Background: a holding brake grips a thin toothed disc, and this hub ties that disc to the motor shaft. It also fills the space between a shaft shoulder and a bearing. Distances run forwards from the shoulder.

- Shaft: 30.01 mm, with a 6 mm wide key, 14 mm long with round ends, standing 2.5 mm proud.
- Bearing inner ring at 20 mm, end face 30 to 40 mm across, pressed on against the hub.
- Disc: 2 mm thick, at 5.6 to 7.6 mm; internal involute teeth, module 2, 23 teeth, 20°, inner diameter 43.4 mm. It is put on from the front and slides.
- A plate with a 42 mm bore, which does not turn, reaches from the shoulder to 4.05 mm.
- From 16 mm on, a fixed ring with a 54 mm bore surrounds the hub.
- Torque 16.3 N m. It must come off for repair.
- 3,000 a year.

The hub is a spacer and a spline in one. It is turned from hollow C45 bar, the keyway is broached, and the spline is hobbed on the finished bore so that it runs true.

Its length is 20 mm, to fill the space. The 40 mm body matches the bearing's inner ring and passes the 42 mm plate. The 29.98 mm bore grips the shaft by 0.03 mm, so the hub does not rattle on its key. The key sees 16.3 / 0.015 = 1,090 N; over its 8 mm straight part and 2.5 mm height that is 54 MPa.

The teeth are 48.8 mm across their tips and would not pass that plate. They start at 4.7 mm, 0.65 mm in front of it, and run to 11 mm. The disc stays engaged as it slides. The teeth are 0.1 mm thin for free movement.

A groove 3 mm wide and 1 mm deep in the front neck takes a puller. It leaves about 1 mm over the keyway's corners, the hub's thinnest place.

The model, in FreeCAD:

```python
"""Brake hub.

The solid's z = 0 is the shaft shoulder, and +Z runs forwards. Names that end in _Z are measured
from the motor's flange face, 44 mm in front of the shoulder.
"""

import math

import FreeCAD as App
import Part
from FreeCAD import Vector

NOSE = 0.4  # radius in turned corners
LEAD = 0.6  # lead-in chamfer
SEAM = 0.3  # chamfer at the seams
SEAT = 0.01  # grip of a bearing ring, on the diameter
FRONT_BEARING_BORE, FRONT_BEARING_WIDTH = 30, 16  # 6206
FRONT_BEARING_Z = -8  # front face
FRONT_BEARING_END_Z = FRONT_BEARING_Z - FRONT_BEARING_WIDTH
KEY_W = 6
KEY_HUB_DEPTH = 2.8
SPLINE_MODULE, SPLINE_TEETH, SPLINE_PLAY = 2, 23, 0.1
SPLINE_Z = (-33, -39.3)
BRAKE_HUB_D = 40
BRAKE_HUB_L = 20
BRAKE_HUB_PRESS = 0.03
PULLER_GROOVE = (19, 14, 3)  # in the hub's neck: floor radius, rear flank, width
BRAKE_HUB_Z = FRONT_BEARING_END_Z - BRAKE_HUB_L


def polar(radius, degrees):
    return Vector(radius * math.cos(math.radians(degrees)), radius * math.sin(math.radians(degrees)), 0)


def line(start, end):
    return Part.LineSegment(start, end).toShape()


def arc(start, middle, end):
    return Part.Arc(start, middle, end).toShape()


def half_section(points):
    """A face in the XZ plane through points; a third number rounds that corner."""
    corners = [Vector(p[0], 0, p[1]) for p in points]
    edges = []
    start = corners[0]
    for i in range(1, len(points)):
        corner = corners[i]
        if len(points[i]) > 2:
            radius = points[i][2]
            back = (corners[i - 1] - corner).normalize()
            ahead = (corners[(i + 1) % len(corners)] - corner).normalize()
            half_angle = back.getAngle(ahead) / 2
            trim = radius / math.tan(half_angle)
            middle = corner + (back + ahead).normalize() * (radius / math.sin(half_angle) - radius)
            edges.append(line(start, corner + back * trim))
            edges.append(arc(corner + back * trim, middle, corner + ahead * trim))
            start = corner + ahead * trim
        else:
            edges.append(line(start, corner))
            start = corner
    edges.append(line(start, corners[0]))
    return Part.Face(Part.Wire(edges))


def inside_of(contour):
    """The half section between a contour and the axis."""
    return half_section([(0, contour[0][1]), *contour, (0, contour[-1][1])])


def revolved(face):
    return face.revolve(Vector(0, 0, 0), Vector(0, 0, 1), 360)


JOURNAL_R = (FRONT_BEARING_BORE + SEAT) / 2
SPLINE_TIP_R = SPLINE_MODULE * (SPLINE_TEETH + 2) / 2 - 0.6  # topped
SPLINE_ROOT_R = SPLINE_MODULE * (SPLINE_TEETH - 2.5) / 2
BRAKE_HUB_R = JOURNAL_R - BRAKE_HUB_PRESS / 2
SPLINE_AT = [z - BRAKE_HUB_Z for z in SPLINE_Z]
BRAKE_HUB_OUTSIDE = [
    (BRAKE_HUB_D / 2 - SEAM, 0),
    (BRAKE_HUB_D / 2, SEAM),
    (BRAKE_HUB_D / 2, SPLINE_AT[1], NOSE),
    (SPLINE_TIP_R - LEAD, SPLINE_AT[1]),
    (SPLINE_TIP_R, SPLINE_AT[1] + LEAD),
    (SPLINE_TIP_R, SPLINE_AT[0] - LEAD),
    (SPLINE_TIP_R - LEAD, SPLINE_AT[0]),
    (BRAKE_HUB_D / 2, SPLINE_AT[0], NOSE),
    (BRAKE_HUB_D / 2, BRAKE_HUB_L - SEAM),
    (BRAKE_HUB_D / 2 - SEAM, BRAKE_HUB_L),
]


def spline_outline(root, tip, thicker, root_r):
    """Involute teeth of 20 degrees between two radii, one of them on +X."""
    pitch_r = SPLINE_MODULE * SPLINE_TEETH / 2
    base = pitch_r * math.cos(math.radians(20))

    def involute(r):
        a = math.acos(min(base / r, 1))
        return math.tan(a) - a

    def half(r):
        return math.degrees((math.pi * SPLINE_MODULE / 2 + thicker) / (2 * pitch_r) + involute(pitch_r) - involute(r))

    start = max(base, root)
    radii = (start, (start + tip) / 2, tip)
    # the root fillet touches the root circle and the tooth's radial foot
    fillet_turn = math.degrees(math.asin(root_r / (root + root_r)))
    fillet_top = math.sqrt((root + root_r) ** 2 - root_r ** 2)
    root_half = half(start) + fillet_turn
    edges = []
    for k in range(SPLINE_TEETH):
        middle, following = 360 * k / SPLINE_TEETH, 360 * (k + 1) / SPLINE_TEETH
        flanks = []
        for side in (-1, 1):
            foot = middle + side * half(start)
            centre = polar(root + root_r, middle + side * root_half)
            low = polar(root, middle + side * root_half)
            high = polar(fillet_top, foot)
            bulge = centre + (low + high - centre * 2).normalize() * root_r
            flanks.append([
                arc(low, bulge, high),
                line(high, polar(start, foot)),
                arc(*[polar(r, middle + side * half(r)) for r in radii]),
            ])
        edges += flanks[0]
        edges.append(arc(*[polar(tip, middle + side * half(tip)) for side in (-1, 0, 1)]))
        edges += reversed(flanks[1])
        edges.append(arc(polar(root, middle + root_half), polar(root, (middle + following) / 2), polar(root, following - root_half)))
    return Part.Face(Part.Wire(edges))


spline_l = SPLINE_AT[0] - SPLINE_AT[1]
teeth = spline_outline(SPLINE_ROOT_R, SPLINE_TIP_R + 0.3, -SPLINE_PLAY, 0.3 * SPLINE_MODULE).extrude(Vector(0, 0, spline_l))
gaps = Part.makeCylinder(SPLINE_TIP_R + 1, spline_l).cut(teeth)
gaps.translate(Vector(0, 0, SPLINE_AT[1]))

# turned half round, so that the seam of the revolved faces falls in a gap and not on a tooth
hub = revolved(inside_of(BRAKE_HUB_OUTSIDE)).rotated(Vector(0, 0, 0), Vector(0, 0, 1), 180)
hub = hub.cut(gaps)

floor, z, width = PULLER_GROOVE
groove = Part.makeCylinder(floor + 2, width, Vector(0, 0, z)).cut(Part.makeCylinder(floor, width, Vector(0, 0, z)))
hub = hub.cut(groove)

r = BRAKE_HUB_R
hub = hub.cut(revolved(inside_of([(r + LEAD, 0), (r, LEAD), (r, BRAKE_HUB_L - LEAD), (r + LEAD, BRAKE_HUB_L)])))
hub = hub.cut(Part.makeBox(r + KEY_HUB_DEPTH, KEY_W, BRAKE_HUB_L, Vector(0, -KEY_W / 2, 0)))

result = hub
Part.show(result)
```
